Two of these go in every hand switch, so 100,000 a year. Each is the moving bridge between two rivets of a 3 V reversing switch. It carries 0.35 A, and 1.2 A briefly.

It hangs under a plastic slider on a peg 1.5 mm across, whose end is melted over below it into a head 2.4 mm wide and 0.5 mm high; take the slider's underside at the peg as datum. The rivets' domed tops, 3.5 mm wide, lie 2.18 mm below, and the plate that holds them 3.38 mm below. Contact is needed 10 mm to each side of the peg, along the travel. The rivets stand in a row of four, 10 mm apart, and the slider travels 10 mm in all, so at each end of its travel another rivet lies under the peg. Between positions the contact points drop off one rivet and must climb the next, in both directions.

A thumb can press the slider down by another 0.3 mm. Measured from the peg's axis, there is 2.1 mm of free width on one side and 2.4 on the other; along the travel, 14 mm each way. It should keep its pressure for the life of the toy.

I need a light spring that also conducts, so I stamp a bow from phosphor bronze strip, 0.2 mm thick and 3.2 mm wide. It is symmetrical: a 1.6 mm hole for the peg, and an arm sloping down by about 16° to each side.

Each foot is a rounded bend 10 mm from the peg. Beyond it the toe turns up at 35°, which lets the foot climb a rivet whichever way the slider moves.

Free, the feet stand 0.4 mm lower than the rivet tops. An arm of 8.7 mm has a stiffness of 3 x 110,000 x 0.00213/8.7³ = 1.07 N/mm, so each foot presses with 0.43 N at 175 MPa. With the slider pushed down the deflection is 0.7 mm, and the stress 305 MPa, which hard-rolled bronze takes without set.

This counts on the peg's head to hold the middle flat. If the head gives by a few hundredths, the middle bends too, and the hole leaves it only 1.6 mm of width: each half of it then gives as much as 1.85 mm of full strip. The stiffness falls to 3 x 110,000 x 0.00213/(8.7³ + 3 x 1.85 x 8.7²) = 0.65 N/mm, and the force on each foot to 0.26 N. The stress at the hole is 0.26 x 8.7/(1.6 x 0.2²/6) = 212 MPa, and 371 MPa with the slider pushed down, which the bronze still takes.

Off the rivets the feet hang 0.8 mm above the plate, so they don't drag on it.

CAD program (build123d, mm):

```python
"""Wiper. A bronze bow on a peg of the slider; its two feet stand two rivets apart.
Drawn from the strip's underside on the peg's axis, 0.2 mm below the slider's underside; x runs along the travel, z up to the slider."""

import math
from build123d import *

TIN = 0.3
BEND_R = 0.6
FLAT_Z = 37.5
RIVET_HEAD = (3.5, 1.2)
COVER = (50, 18, 5.7)
THROW = 10
BOARD = (49, 17, 0.8)
WIPER = 0.2
WIPER_WIDE = 3.2
WIPER_PRESS = 0.4
PEG_D = 1.5
SLIDER = (28, 17, 1.2)
SLIDER_Z = FLAT_Z + COVER[2] - TIN - SLIDER[2] - 0.02
BOARD_TOP = FLAT_Z + BOARD[2]


def k_factor(radius, t):
    return 0.38 if radius <= t else 0.43 if radius <= 3 * t else 0.5


def allowance(angle, radius, t):
    return math.radians(abs(angle)) * (radius + k_factor(radius, t) * t)


def bend_x(x, y0, y1, way, angle, radius=BEND_R):
    """A bend that starts on the line at x and turns what lies toward way (1 or -1) up by angle."""
    ends = [(x, max(y0, y1) + 0.02), (x, min(y0, y1) - 0.02)]
    return (*ends[::way], angle, radius)


def fold(part, t, a, b, angle, radius):
    """One bend: it starts on the line a to b, and the flange lies to the left of that line."""
    line, width = Plane(Vector(a), x_dir=Vector(b) - Vector(a), z_dir=(0, 0, 1)), allowance(angle, radius, t)
    zone = Solid.make_box(math.dist(a, b), width, t + 0.02, line.offset(-0.01))
    roots = [strip.faces().sort_by(Axis(line.origin, line.y_dir))[0] for strip in (part & zone).solids()]
    axis = Axis(line.origin + Vector(0, 0, t + radius if angle > 0 else -radius), line.x_dir * math.copysign(1, angle))
    solids = [Solid.revolve(root, abs(angle), axis) for root in roots]
    for solid in part.cut(zone).solids():
        flange = any(solid.is_inside(root.center() + line.y_dir * (width + 0.01)) for root in roots)
        solids.append(solid.translate(line.y_dir * -width).rotate(axis, abs(angle)) if flange else solid)
    return solids[0].fuse(*solids[1:]).clean().solid()


def folded(flat, t, bends=(), tabs=(), fitted=True):
    """A sheet piece from its flat pattern, outer bends first. Tabs are turned over only when it is fitted."""
    with BuildPart() as blank:
        extrude(flat, amount=t, dir=(0, 0, 1))
    shape = blank.part.solid()
    for bend in [*(tabs if fitted else ()), *bends]:
        shape = fold(shape, t, *bend)
    with BuildPart() as piece:
        add(shape)
    result = piece.part
    result.flat, result.gauge, result.bends = flat, t, list(bends)
    return result


root, radius, half, toe = 1.3, 0.5, WIPER_WIDE / 2, 35
knees = 2 * radius + WIPER
span = Vector(THROW - root, SLIDER_Z - WIPER - (BOARD_TOP + RIVET_HEAD[1] - WIPER_PRESS) - knees)
leg = math.sqrt(span.length ** 2 - knees ** 2)
angle = round(math.degrees(math.atan2(span.Y, span.X) + math.atan2(knees, leg)), 1)
foot = root + allowance(angle, radius, WIPER) + leg
with BuildSketch() as flat:
    RectangleRounded(2 * (foot + allowance(angle + toe, radius, WIPER) + 1.5), WIPER_WIDE, 0.6)
    Circle(PEG_D / 2 + 0.05, mode=Mode.SUBTRACT)

result = folded(flat.sketch, WIPER, [bend_x(side * x, -half, half, side, turn, radius) for x, turn in ((foot, angle + toe), (root, -angle)) for side in (-1, 1)])
```
